We need the piece that joins a rover's fixed wheel axle to its swing arm. Four in all, one for each wheel.

Datum: the arm's flat end face, on the axle's centreline. The face is 44 wide and 32 high, with four M5 threads, 16 deep, on a rectangle 21 wide by 19 high about the centreline. The axle is 15 mm, starts 2 mm out from the face and runs outward. It has two notches on one side, 6.4 wide, centred 17 and 36 mm out, each with its flat 6 mm from the axis. The motor's lead leaves by the axle's inner end, into a notch in the arm.

The turning hub begins 52 mm out. Bumps put 370 N on the wheel, 102 mm out, and the motor twists the axle with up to 15 N m. The axle must neither turn nor pull out, yet come off with a hex key. Expect abrasive dust.

The axle needs a long, true seat, and its notches offer a positive hold. I mill the block from 6061-T6 and ream a 15 mm bore right through, so the lead can leave at the inner end.

The block is 50 long, which leaves 2 mm to the hub. It is 34 wide and 32 high, as high as the arm's face. Four M5 screws pass through it from the outer end. Their heads lie 12 deep in 9 mm seats, clear of the hub, with 2 mm of metal outside them.

Two M6 cross threads, 17 and 36 mm out, let screws bear on the axle's flats. At 15 N m each tip, working 2.4 mm off the axis, takes 15,000/(2 × 2.4) = 3.1 kN. Over 9.5 mm of thread that is about 21 MPa in shear.

The bump gives 370 × 102 = 38 N m at the arm. Pivoting on the upper edge, the lower two screws take about 700 N each.

The part in CadQuery (millimetres):

```python
"""Axle block. Holds the motor's axle in a reamed bore; two screws at the axle's height bear in its notches.

x runs outward and z up; the arm's end face is at x = 146, the axle's centreline at y = 0, z = 107.5."""

import cadquery as cq

CLEAR = {2.2: 2.5, 2.9: 3.2, 3: 3.4, 4: 4.5, 5: 5.5, 6: 6.6, 6.35: 6.8, 8: 9}  # clearance hole of each screw
WHEEL_R = 107.5
AXLE_D = 15
ARM_END = 146
BLOCK_END, BLOCK_W, BLOCK_H = 196, 34, 32
BLOCK_SCREWS = (21, 19)
BLOCK_SEAT = (9, 12)
AXLE_SCREW, AXLE_SCREWS_X = 6, (163, 182)

length = BLOCK_END - ARM_END
profile = (
    cq.Sketch()
    .rect(BLOCK_W, BLOCK_H)
    .vertices()
    .fillet(2)
    .reset()
    .circle(AXLE_D / 2, mode="s")
)

result = (
    cq.Workplane("YZ", origin=(ARM_END, 0, WHEEL_R))
    .placeSketch(profile)
    .extrude(length)
    .copyWorkplane(cq.Workplane("YZ", origin=(BLOCK_END, 0, WHEEL_R)))
    .rarray(*BLOCK_SCREWS, 2, 2)
    .cboreHole(CLEAR[5], *BLOCK_SEAT)
    .copyWorkplane(cq.Workplane("XZ", origin=(0, 0, WHEEL_R)))
    .pushPoints([(x, 0) for x in AXLE_SCREWS_X])
    .circle(AXLE_SCREW / 2)
    .cutBlind(-BLOCK_W / 2)
)
```
